- The axle joins two wheels and a gear in each foot of a toy robot.
- Datum: the gearbox's seam plane, in the middle between the wheels.
- Bearings: greased holes of 2.15 in the nylon gearbox, out to 9.1 on both sides.
- Wheels: PP hubs from 9.3 out, with blind bores of 1.92 whose floors lie 13.5 from the datum. They are pressed on last.
- Gear: acetal, in the space from 4.2 to 7.4 on one side. Its bore can be made to suit the axle. It goes on from that side's end, and must keep its place along the axle.
- Torque up to 0.04 N m, in both directions; the wheels share it.
- About 1 N of the robot's weight rests on each axle. Floors may be damp.
- 200,000 a year, at a toy's price.

Three plastic parts must hold on a 2 mm shaft without glue or flats. If one wheel took all the torque, the shaft would see 40 N mm / 1.57 mm³ = 25 MPa, so soft steel is strong enough. The grip is what needs care.

Under the gear I head a collar 2.6 across and 2.2 long, starting 4.2 from the datum. At 0.04 N m its surface carries 31 N, where the plain shaft would carry 40, and its end gives the gear a firm stop. Collar and wheel seats are knurled, so they bite into the plastic.

The length is 27 mm, from floor to floor of the wheels' bores. The wheels then stop on the axle's ends with their hubs 0.2 clear of the gearbox.

Cold heading from wire suits 200,000 a year: it forms the collar without cutting the whole shaft down from thicker bar. Ends are chamfered by 0.2 to enter the bores, and nickel plating keeps off rust.

The model, in FreeCAD:

```python
"""Drive axle. It lies along z, with one end at z = 0; the gearbox's seam plane is at z = 13.5, and the gear's side is toward +z."""

import FreeCAD as App
import Part
from FreeCAD import Vector

SHAFT_D = 2
AXLE_L = 27
OUTPUT_X = 4.2
GEAR_SEAT_D = 2.6
GEAR_SEAT_L = 2.2


def turned(*profile):
    """A body of revolution about z from points (radius, z)."""
    points = [Vector(r, 0, z) for r, z in profile]
    face = Part.Face(Part.makePolygon(points + points[:1]))
    return face.revolve(Vector(0, 0, 0), Vector(0, 0, 1), 360)


def drive_axle_profile():
    r, seat, collar = SHAFT_D / 2, GEAR_SEAT_D / 2, AXLE_L / 2 + OUTPUT_X
    return (0, 0), (r - 0.2, 0), (r, 0.2), (r, collar), (seat, collar), (seat, collar + GEAR_SEAT_L), (r, collar + GEAR_SEAT_L), (r, AXLE_L - 0.2), (r - 0.2, AXLE_L), (0, AXLE_L)


result = turned(*drive_axle_profile())
Part.show(result)
```
